A pick robot hangs from a machine frame by two identical pads, one at each end of its housing. Design the pad. Datum: x from the robot's centre, y from its middle plane.

- Below it: two upright plates, 20 mm thick, centred on y ±196, with M8 threads in their top edges at x 160, 215 and 269. Each has an 8 mm dowel at x 242 that stands 10 mm out.
- Also below: a 30 mm wall centred on x 155, with M8 threads at y 0, ±62 and ±124. The wall alone sets the plates' spacing.
- Above it: the frame's flat face, with M16 screws coming down at x 180 and 268, y ±90, and a 12 mm dowel at x 200, y 0.
- Under the frame's screws, on one side of the middle plane: an arm's stop lever, which swings past 5 mm below the pad at x 268, and a stop buffer 8 mm below it at x 180, which swells to some 2 mm below it when struck.
- The frame ends at x 300.
- Load: about 3.5 kN in any direction when an arm hits its stop.
- Two M12 lifting eyes are needed for transport.
- 120 a year.

The pad joins three edges to a flat frame, so a plain block does it: 148 x 412 x 20 mm, milled from 6061 and anodised. It covers the wall and both plates and ends at x 288.

Eleven M8 screws hold it down. Their heads sit in 8.5 mm counterbores, because the frame needs the whole top face; 11.5 mm of metal stays under each head.

The four M16 threads run through the full 20 mm, which is 1.25 diameters of engagement in aluminium. The frame's screws may reach at most 20 mm into the pad from its top face, flush with its underside. A tip 3 mm out would still clear the stop lever, but could cut into the buffer: when struck, that swells from 43 to about 55 mm across, so 6 mm nearer to the pad. The M12 threads for the eyes are at x 224, y ±130, clear of the frame's screws.

One plate dowel enters a round 8 mm hole. The other enters an 8 x 10 mm slot along y. Two round holes would fight the wall over the plates' spacing; the slot still fixes the pad's angle.

The part in build123d (millimetres):

```python
"""Top pad."""

from build123d import *

CLEAR = {5: 5.5, 6: 6.6, 8: 9}
HEAD_SINK = {5: (9.5, 5.5), 6: (11, 6.5), 8: (14, 8.5)}  # counterbores: diameter, depth
DOWEL_D, DOWEL_L = 8, 20
PEG_L = 10
CLOCK_L = 16
DOWEL_ROOM = 1
DOWEL_FLOAT = 1  # each way, of a dowel in a slot
DOWEL_DEPTH, PEG_DEPTH, CLOCK_DEPTH = (length / 2 + DOWEL_ROOM for length in (DOWEL_L, PEG_L, CLOCK_L))
SIDE_T = 20
INNER_Y = 186
OUTER_Y = INNER_Y + SIDE_T
PAD_IN, PAD_OUT, PAD_T = 140, 288, 20
WALL_T = 30
WALL_X = PAD_IN + WALL_T / 2
RIM_Y = INNER_Y + SIDE_T / 2
RIM_SCREWS_X, RIM_DOWEL_X = (160, 215, 269), 242
PAD_SLOT_L = DOWEL_D + 2 * DOWEL_FLOAT  # a pad's second dowel stands in a slot, so that the walls alone set the housing's width
WALL_SCREWS_Y = (-124, -62, 0, 62, 124)
CEILING_SCREWS = [(x, y) for x in (180, 268) for y in (-90, 90)]  # M16, to the machine's frame
CEILING_DOWEL, CEILING_DOWEL_D = (200, 0), 12
EYE_X, EYE_Y = 224, 130  # M12, for lifting eyes
DOWN = (Align.CENTER, Align.CENTER, Align.MAX)
UP = (Align.CENTER, Align.CENTER, Align.MIN)


def level(points, z):
    return [(x, y, z) for x, y in points]


def hole(points, out, diameter, depth, lead=0):
    """Holes from a face that looks along out, with a lead-in."""
    with Locations(*[Plane(origin=p, z_dir=out).location for p in points]):
        Cylinder(diameter / 2, depth, align=DOWN, mode=Mode.SUBTRACT)
        if lead:
            Cone(diameter / 2, diameter / 2 + lead, lead, align=DOWN, mode=Mode.SUBTRACT)


def sunk(points, out, size, through, sink=None):
    """Counterbored holes for socket screws."""
    hole(points, out, CLEAR[size], through)
    hole(points, out, HEAD_SINK[size][0], sink or HEAD_SINK[size][1])


Z = Vector(0, 0, 1)
PAD_SCREWS = [(x, y) for x in RIM_SCREWS_X for y in (-RIM_Y, RIM_Y)] + [(WALL_X, y) for y in WALL_SCREWS_Y]
PAD_DOWELS = [(RIM_DOWEL_X, -RIM_Y), (RIM_DOWEL_X, RIM_Y)]
PAD_EYES = [(EYE_X, -EYE_Y), (EYE_X, EYE_Y)]

with BuildPart() as pad:
    with Locations(((PAD_IN + PAD_OUT) / 2, 0)):
        Box(PAD_OUT - PAD_IN, 2 * OUTER_Y, PAD_T, align=UP)
    sunk(level(PAD_SCREWS, PAD_T), Z, 8, PAD_T)
    hole(level(CEILING_SCREWS, PAD_T), Z, 16, PAD_T)
    hole(level(PAD_EYES, PAD_T), Z, 12, PAD_T)
    hole(level([CEILING_DOWEL], PAD_T), Z, CEILING_DOWEL_D, PAD_T)
    hole(level(PAD_DOWELS[:1], 0), -Z, DOWEL_D, DOWEL_DEPTH)
    with BuildSketch():
        with Locations(PAD_DOWELS[1]):
            SlotOverall(PAD_SLOT_L, DOWEL_D, rotation=90)
    extrude(amount=DOWEL_DEPTH, mode=Mode.SUBTRACT)

result = pad.part
```
